Seats a drone's rotor motor on its arm, a 45 mm tube. Datum: the tube's axis under the motor's centre; x outward along the tube, z up.
- A lower clamp half meets it with a 1.5 mm gap centred on the axis. Four M5 × 20 screws come up through the clamp's 10 mm lugs at x ±24, y ±31.
- The motor's flat underside crosses z 32 at the centre and must lean 3° outward.
- In that plane the motor has M4 threads at ±14, ±14 and 6 mm dowel holes at x ±21. Its shaft end needs a 22 mm opening.
- A 6 mm dowel at x −30 locks the piece to the tube.
- Loads: 365 N up, 14.6 N m about the motor's axis.
- Outdoors, wet with pesticide.
- Yearly need: 2,000.

The shape is the same all along the tube apart from its sloping top. At 2,000 a year that pays for an extrusion die, so I use 6063-T6, sawn to 72 mm lengths. The section is extruded up to z 35, and milling the 3° deck takes off the spare height.

The lugs are 10 mm thick and span 74 mm. Through the clamp and the gap, an M5 × 20 screw has 20 − 10 − 1.5 = 8.5 mm of thread in them.

The motor's M4 screws go in from the tube's side before the tube is fitted. Their heads sink into 8 mm counterbores, which leave 5.5 mm of deck under them, and 365 N shared by four is only 91 N each. The motor's torque goes to the two dowels: 14.6 N m over 42 mm is about 350 N. The 48 mm wide deck stands on two flanks beside the tube, with at least 7 mm of metal over its crown.

The part in OpenSCAD (millimetres):

```openscad
// Motor saddle.

$fn = 96;

CLEAR_4 = 4.5;  // ISO 273, medium
DOWEL_D = 6;
TUBE_D = 45;
MOTOR_LEAN = 3;
DECK_RISE = 2;
DECK_STOCK = 3;
CLAMP_L = 72;
CLAMP_W = 74;
CLAMP_LUG = 10;
CLAMP_SLIT = 1.5;
DECK_W = 48;
DECK_Z = 30;
DECK_HOLE = 22;
CLAMP_Y = 31;
CLAMP_SCREW_D = 5;
CLAMP_SCREWS = [for (x = [-24, 24], y = [-CLAMP_Y, CLAMP_Y]) [x, y]];
CARRIER_SCREWS = [for (x = [-14, 14], y = [-14, 14]) [x, y]];
CARRIER_SEAT_Z = 24.5;
CARRIER_SEAT_D = 8;
POD_DOWELS = [-21, 21];
TUBE_DOWEL_X = -30;
PRESS = 0.02;
LUG_Z = CLAMP_SLIT / 2 + CLAMP_LUG;
eps = 0.5;

// A hole from its mouth at the origin, upwards.
module drill_up(d, depth)
    translate([0, 0, -eps]) cylinder(d = d, h = depth + eps);

// A hole from its mouth at the origin, downwards.
module drill_down(d, depth)
    translate([0, 0, -depth]) cylinder(d = d, h = depth + eps);

// The arc of radius r that rounds corner p between its neighbours a and b.
function rounded(a, p, b, r) =
    let (
        u = (a - p) / norm(a - p),
        v = (b - p) / norm(b - p),
        half = acos(u * v) / 2,
        centre = p + (u + v) / norm(u + v) * r / sin(half),
        start = p + u * r / tan(half) - centre,
        from = atan2(start.y, start.x),
        sweep = sign(cross(-u, v)) * (180 - 2 * half),
        n = ceil($fn * abs(sweep) / 360)
    )
    [for (i = [0:n]) centre + r * [cos(from + sweep * i / n), sin(from + sweep * i / n)]];

// An outline through corners [u, v, radius].
module outline(corners) {
    n = len(corners);
    points = [for (c = corners) [c[0], c[1]]];
    polygon([
        for (i = [0:n - 1])
            each rounded(points[(i + n - 1) % n], points[i], points[(i + 1) % n], corners[i][2])
    ]);
}

// The corners of a symmetric outline, from those of its right half.
function mirrored(half) = concat(
    half,
    [for (i = [len(half) - 1:-1:0]) [-half[i][0], half[i][1], half[i][2]]]
);

// the motor's axes in the saddle's
module on_deck()
    translate([0, 0, DECK_Z + DECK_RISE])
        rotate([0, MOTOR_LEAN, 0])
            translate([0, 0, -DECK_Z])
                children();

module saddle_section()
    difference() {
        outline(mirrored([
            [CLAMP_W / 2, CLAMP_SLIT / 2, 0.5],
            [CLAMP_W / 2, LUG_Z, 2],
            [DECK_W / 2 + 1, LUG_Z, 3],
            [DECK_W / 2 - 2, DECK_Z - 8, 3],
            [DECK_W / 2, DECK_Z - 4, 1],
            [DECK_W / 2, DECK_Z + DECK_RISE + DECK_STOCK, 0.5]
        ]));
        circle(d = TUBE_D, $fn = 192);
    }

module saddle_holes() {
    for (p = CLAMP_SCREWS)
        translate([p.x, p.y, CLAMP_SLIT / 2]) drill_up(CLAMP_SCREW_D, CLAMP_LUG + 2);
    translate([TUBE_DOWEL_X, 0, DECK_Z + DECK_RISE + DECK_STOCK])
        drill_down(DOWEL_D - PRESS, 14);
}

module deck_holes() {
    translate([0, 0, DECK_Z]) drill_down(DECK_HOLE, 15);
    for (p = CARRIER_SCREWS) {
        translate([p.x, p.y, DECK_Z]) drill_down(CLEAR_4, 15);
        translate([p.x, p.y, 9]) drill_up(CARRIER_SEAT_D, CARRIER_SEAT_Z - 9);
    }
    for (x = POD_DOWELS)
        translate([x, 0, DECK_Z]) drill_down(DOWEL_D - PRESS, 13);
}

module saddle()
    difference() {
        rotate([90, 0, 90])
            linear_extrude(CLAMP_L, center = true)
                saddle_section();
        // everything above the leaning deck
        on_deck()
            translate([-CLAMP_L, -CLAMP_W, DECK_Z])
                cube([2 * CLAMP_L, 2 * CLAMP_W, 20]);
        saddle_holes();
        on_deck() deck_holes();
    }

saddle();
```
